- Job: the wing between fuselage and left outer wing, seen from ahead, of a 5 kg drone. It gives the air its shape and passes lift to two spars.
- Datum: outboard end, leading edge, flat underside (x, y, z in mm).
- Length 689, between a flat fuselage wall and a flat rib.
- Section, shared with the neighbours: chord 300; top through (0, 12), (7, 25), (30, 37), (60, 43), (90, 45), (150, 40), (210, 28), then straight to 3 at the trailing edge; underside flat from y 20.
- Spars along x: 20 diameter at y 80, z 20; 16 diameter at y 200, z 13. A servo cable with its plug runs at y 107, z 14.
- The spars are already in place, and carry a saddle with 20 wide lugs, 3 thick round each spar, centred on x 372. The panel must go on over all this from above.
- Air load: 43 N spread over the panel.
- Outdoors, dry. Mass matters. Ten a year.

The panel has to drop over spars that are already fixed, so everything inside it opens downward. It is routed from a block of rigid foam, 150 kg/m³, cells and channels from below and then the top. Ten a year don't justify a mould.

A solid panel would weigh 9,300 mm² × 689 mm × 150 kg/m³ = 0.96 kg. Twelve cells, 52 mm wide with 5 mm webs, take out about two thirds of that and leave a 5 mm roof at the crown. The air load is only some 200 Pa, which a roof spanning 52 mm carries easily.

The seventh cell runs from x 347 to 399, so the saddle's lugs stand in it without cutting a web.

Slots 20.2 and 16.2 mm wide cross the webs and end in a half round on each spar; a third, 12.2 mm wide, takes the cable. A 3 mm deep rebate round the cells, from y 23 to 258, seats a skin that closes the underside flush.

The part in CadQuery (millimetres):

```python
"""Left inner panel."""

import math
import cadquery as cq

PLAY = 0.2
CHORD, TRAILING_EDGE = 300, 3
WING_TOP = [(0, 12), (7, 25), (30, 37), (60, 43), (90, 45), (150, 40), (210, 28)]  # after NACA 4415, straight behind the last point
CHIN = 20  # where the round nose meets the underside
CEILING = [(30, 31), (86, 40), (250, 9)]  # front, crown, rear: solid, this panel would weigh 0.96 kg, so it is celled under a 5 mm roof
CELL, WEB, CELL_R = 52, 5, 6
CELL_PITCH = CELL + WEB
LONG = 12
INNER_CELL_TO = CEILING[-1][0]
SKIN, SKIN_FROM, SKIN_LAP = 3, 23, 8
MAIN_SPAR, REAR_SPAR, LEAD_WAY = (80, 20, 20), (200, 13, 16), (107, 14, 12)  # y, z, d
WAYS = (MAIN_SPAR, REAR_SPAR, LEAD_WAY)
TOP_SLOPE = (TRAILING_EDGE - WING_TOP[-1][1]) / (CHORD - WING_TOP[-1][0])


def panel_length(cells):
    return cells * CELL_PITCH + WEB


def wing_section():
    nose = WING_TOP[0]
    run = math.hypot(1, TOP_SLOPE)
    return (
        cq.Workplane("YZ")
        .spline(WING_TOP, tangents=[(0, 1), (1 / run, TOP_SLOPE / run)], scale=False)
        .lineTo(CHORD, TRAILING_EDGE)
        .lineTo(CHORD, 0)
        .lineTo(CHIN, 0)
        .bezier([(CHIN, 0), (CHIN / 2, 0), (0, nose[1] / 2), nose])
        .close()
    )


def crown_radius(end):
    """Radius of the arc that is level at the crown and runs to the given end."""
    dy, dz = end[0] - CEILING[1][0], end[1] - CEILING[1][1]
    return (dy**2 + dz**2) / (2 * abs(dz))


def cell_section():
    front, crown, rear = CEILING
    return (
        cq.Workplane("YZ")
        .moveTo(*front)
        .radiusArc(crown, crown_radius(front))
        .radiusArc(rear, crown_radius(rear))
        .lineTo(rear[0], 0)
        .lineTo(front[0], 0)
        .close()
    )


def wing_cell():
    return (
        cell_section()
        .extrude(CELL)
        .edges()
        .filter(lambda e: 1 < e.Center().z < CEILING[1][1] - 0.01)
        .fillet(CELL_R)
    )


cells = LONG

length = panel_length(cells)
panel = wing_section().extrude(length)

# rebate for the skin
rebate = cq.Workplane("XY").box(length, INNER_CELL_TO + SKIN_LAP - SKIN_FROM, SKIN, centered=False)
panel = panel.cut(rebate.translate((0, SKIN_FROM, 0)))

cell = wing_cell()
for k in range(cells):
    panel = panel.cut(cell.translate((WEB + k * CELL_PITCH, 0, 0)))

for y, z, d in WAYS:  # for the spars and the servo lead
    way = cq.Workplane("YZ").center(y, 0).slot2D(2 * z + d + PLAY, d + PLAY, 90).extrude(length)
    panel = panel.cut(way)

result = panel
```
